Where the two front legs of a launch stand meet its centre post, something flat on their common rear face must keep the legs from spreading. Take the lower post bolt as datum: the second post bolt is 29.6 mm above it, each leg has a bolt 26.5 mm to the side at the datum's height and another 107 mm further down its axis, which leans 30° from upright, and all are M5; post and legs are 20 mm wide. Each foot carries 70 N, 458 mm outboard of the leg's upper bolt and 812 mm below it, and may stand on ground without grip; a 300 N boot on a leg raises its moment about that bolt to 70 N m; other plates begin 51 mm above the datum, the stand lives outdoors, and 2,000 a year are needed.

With no grip at the feet, each leg turns about its upper bolt with 70 N x 458 mm = 32 N m. The lower bolt, 107 mm away, must hold 300 N square to the leg.

I laser-cut one plate from 5 mm aluminium: a centre piece over the post and the upper bolts, with an arm 20 mm wide down each leg. The arm is most stressed where it leaves the centre, 97 mm from the lower bolt. There 29 N m over 333 mm³ gives about 87 MPa. With the boot's 70 N m the lower bolt must hold 654 N, and the arm sees 63 N m, or about 190 MPa. That is more than soft sheet such as 5052-H32 should carry, so the plate is 6061-T6, which yields at 240 MPa or more. A plate of 2 mm would see about 476 MPa, twice what it can bear: it would bend for good unless the foot gripped with about 43 N, and the ground may give no grip. Behind 5 mm the bolts must be 5 mm longer than behind 2 mm, and I ask the stand's designer for them: M5 x 45 in the post's upper hole, and M5 x 35 in the other five. The model below leaves out the bolts.

The inner corners have 6 mm fillets, since the stress peaks there. The six holes are 5.5 mm, and the top ends 43 mm above the datum. Tumbling takes off the burr.

The part in build123d (millimetres):

```python
"""Apex brace, drawn with Y up. The origin is on the post's centre line, 28.6 mm above the lower post bolt; APEX_Z, POST_FOOT and the plate's top are heights over the floor."""

import math
from build123d import *

M5_CLEAR = 5.5
TUBE = 20
PLATE = 5  # at 2, a boot on a leg would bend the arm for good
APEX_Z = 841
LEG_ANGLE = 30
LEG_BOLT = 33
BRACE_BOLT = 140
POST_FOOT = 802
APEX_PLATE = (38, 12, 855)  # half widths below and above, top


def sin(angle):
    return math.sin(math.radians(angle))


def cos(angle):
    return math.cos(math.radians(angle))


def rounded_hull(points, radius):
    """A sketch of the convex outline round the points, at that distance from them."""
    def chain(ordered):
        kept = []
        for p in ordered:
            while len(kept) > 1 and (kept[-1][0] - kept[-2][0]) * (p[1] - kept[-2][1]) - (kept[-1][1] - kept[-2][1]) * (p[0] - kept[-2][0]) < 1e-6:
                kept.pop()
            kept.append(p)
        return kept[:-1]
    with BuildSketch() as outline:
        Polygon(*chain(sorted(points)), *chain(sorted(points, reverse=True)), align=None)
        offset(amount=radius)
    return outline.sketch


MIDDLE = TUBE / 2  # from the legs' front faces back to the middle plane of legs and post
LEG_PLANE = Plane((TUBE / 2, MIDDLE, APEX_Z), (-cos(LEG_ANGLE), 0, -sin(LEG_ANGLE)), (sin(LEG_ANGLE), 0, -cos(LEG_ANGLE)))
APEX_BOLT, BRACE_END = (LEG_PLANE.from_local_coords((0, 0, s)) for s in (LEG_BOLT, BRACE_BOLT))
APEX_BOLTS = [(-APEX_BOLT.X, APEX_BOLT.Z), (0, APEX_BOLT.Z), (APEX_BOLT.X, APEX_BOLT.Z), (0, APEX_Z + 1)]


def with_holes(outline, bolts, *others):
    with BuildSketch() as plate:
        add(outline)
        for places, d in ((bolts, M5_CLEAR), *others):
            for place in places:
                with Locations(place):
                    Circle(d / 2, mode=Mode.SUBTRACT)
    return plate.sketch


def apex_outline():
    low, high, top = APEX_PLATE
    r = 3
    return rounded_hull([(s * x, z - APEX_Z) for s in (1, -1) for x, z in ((low - r, POST_FOOT + r), (low - r, POST_FOOT + 8), (high - r, top - r))], r)


def apex_brace_outline():
    """The rear apex plate: its arms run down behind the legs, and give each a second bolt"""
    ends = [[(s * p.X, p.Z - APEX_Z) for p in (APEX_BOLT, BRACE_END)] for s in (1, -1)]
    with BuildSketch() as brace:
        add(apex_outline())
        for upper, lower in ends:
            SlotCenterPoint((Vector(upper) + Vector(lower)) / 2, lower, TUBE)
        fillet(brace.vertices().filter_by(lambda v: abs(v.Y + APEX_Z - POST_FOOT) < 0.01), 6)
    return with_holes(brace.sketch, [(x, z - APEX_Z) for x, z in APEX_BOLTS] + [lower for _, lower in ends])


outline = apex_brace_outline()
thickness = PLATE

with BuildPart() as piece:
    extrude(outline, amount=thickness, dir=(0, 0, 1))

result = piece.part
```
